- Underside of the ramp of a robot vacuum's emptying base. It also forms the floor of the dirt channel inside the ramp.
- Datum: on the floor, mid-width, 4.5 nearer the tower than the docked robot's wheel axis; x toward the tower, y left, z up.
- The ramp's outer walls leave x −143 to 171 and y ±148 free, less two corners rounded by 59 about (−84, ±89). Its channel walls and ribs end at z 2. Beyond x −137 its ceiling too comes down below z 2 along the wall, to 1.3 at the nose.
- Fixing bosses in the ramp, with 2.3 mm holes, and their lower ends: (−48, −31) z 6.4; (−46, −123) z 6.7; (−40, 95) z 7.4; (40, −96) and (40, 30) z 17.6; (135, −96) and (135, 100) z 29.6.
- The channel is up to 50 wide, starts at x −125, and runs on to x 171 at y −143 to −105.
- The tower's two feet need x above 148, at y −95 to −81 and 131 to 145.
- Suction in a blocked channel: 18 kPa.
- Stands on household floors; nothing may stick out below. 500,000 a year.

This is a large, nearly flat closure, and a 2 mm ABS injection moulding fills the height left under the ribs.

Suction pulls the plate up against the channel's walls, which helps it seal. Across a 50 mm channel, 0.018 × 50²/8 = 5.6 N·mm per millimetre of length gives about 8 MPa, well within ABS.

The ramp's bosses end between 6 and 30 mm up. Seven hollow cups rise from the plate to meet them. Each has a 2 mm roof with a 3.2 mm hole, and the screw's head sits inside, so nothing touches the floor and short screws serve everywhere. The cups taper, so the tool's core leaves them freely.

The plate stays 0.3 mm inside the ramp's walls, except at the nose: there it stops at x −127.5, 15.5 mm short of the wall but 2.5 mm past the channel's end. Toward the tower it stops at x 146 to clear the feet. Only a strip beyond y −96 runs on to x 170.7, because the channel above it needs a floor up to the tower.

The model, in CadQuery:

```python
"""Ramp base. Closes the ramp and its dirt channel from below"""

import math
import cadquery as cq

DRAFT = 0.6
SHORT_DRAFT = 1
WALL = 2
CLEAR = 3.2
PITCH, DOCKED_Z = 7.2, 22  # the robot stands nose up on the ramp
DOCK_WALL = 3
RAMP = (-146, 174, -151, 151)
RAMP_CORNER = 62
BASE_T = 2
BASE_SCREWS = [(-48, -31), (-46, -123), (40, -96), (135, -96), (-40, 95), (40, 30), (135, 100)]


def prism(d, at, z0, z1, draft=None):
    """The disc drawn from z0 to z1, narrowing by the draft; steps up to 3 high go without, and low walls get more."""
    height = z1 - z0
    if draft is None:
        draft = 0 if height < 3.01 else SHORT_DRAFT if height < 16.5 else DRAFT
    return cq.Workplane("XY", origin=(at[0], at[1], z0)).circle(d / 2).extrude(height, taper=draft)


def screw_cup(body, at, foot, seat, d=6.4):
    """A hollow post that carries a screw's head from the wall at foot out to its seat."""
    wide = d + 2 * (seat - foot) * math.tan(math.radians(DRAFT))
    return (
        body.union(prism(wide + 3.2, at, foot + 1, seat + WALL))
        .cut(prism(wide, at, foot - 2, seat, DRAFT))
        .cut(prism(CLEAR, at, seat, seat + WALL, 0))
    )


SLOPE = math.tan(math.radians(PITCH))


def ramp_z(x):
    return DOCKED_Z + SLOPE * x


def ramp_plan(by, height):
    x0, x1, y0, y1 = RAMP
    return (
        cq.Workplane("XY", origin=(x0 + by, y0 + by, 0))
        .box(x1 + 3 - x0 - 2 * by, y1 - y0 - 2 * by, height, centered=False)
        .edges("|Z and <X")
        .fillet(RAMP_CORNER - by)
    )


def boss_foot(x):
    return round(ramp_z(x) - 9.5, 1)


outline = (
    cq.Workplane("XY")
    .polyline([(-127.5, -160), (170.7, -160), (170.7, -96), (146, -96), (146, 160), (-127.5, 160)])
    .close()
    .extrude(BASE_T)
)

part = ramp_plan(DOCK_WALL + 0.3, BASE_T).intersect(outline)
for x, y in BASE_SCREWS:
    part = screw_cup(part, (x, y), 0, boss_foot(x) - WALL)

result = part
```
